In a control switch a moving strip joins two fixed contacts and carries 10 A between them. Datum: the centre of the insulating slider that carries it; depth is positive toward the back.

- Silver tips, 5 mm across, are brazed on at 16 mm either side.
- The slider is 12 mm wide. Its window is open at the back, from depth 3.5 to −3.5; in front of that it is solid.
- The window is 5 mm high, and the strip must be able to yield 3.5 mm in it.
- A fixed rib closes the window at depth 3.9.
- A spring presses on the middle with up to 3.4 N.
- The strip must stay centred by itself.
- The volume is 4,500 a year.

The window leaves 1.5 mm for the strip's thickness, so I cut it flat from 1.5 mm C260 brass, which conducts, brazes well and needs no plating.

It is 39 mm long and 9.5 mm wide at the tips. A notch in the front edge fits round the solid part of the slider with 0.25 mm at each side, and so keeps the strip centred. Behind the notch 6.75 mm of width remains: 10 / (6.75 × 1.5) = 1 A/mm².

Half the spring's force acts at each tip, 16 mm out, so the bending stress is 1.7 × 16 / (6.75 × 1.5² / 6) = 11 N/mm². The ends have 4 mm corners. Laser cutting needs no die, and tumbling takes off the burrs that would scrape in the window.

The model, in CadQuery:

```python
"""Bridge."""

import cadquery as cq

SLIDER_W = 12
SLIDER_BACK = 3.5
POCKET_Y = -3.5
BLADE_T = 1.5
TIP_X = 16

x, y, back, notch = TIP_X + 3.5, 6, SLIDER_BACK, SLIDER_W / 2 + 0.25

pocket = cq.Workplane("XY", origin=(0, -y, 0)).box(
    2 * notch, y + POCKET_Y + 0.25, BLADE_T, centered=(True, False, True)
)

result = (
    cq.Workplane("XY", origin=(0, -y, 0))
    .box(2 * x, y + back, BLADE_T, centered=(True, False, True))
    .edges("|Z")
    .fillet(4)
    .cut(pocket)
)
```
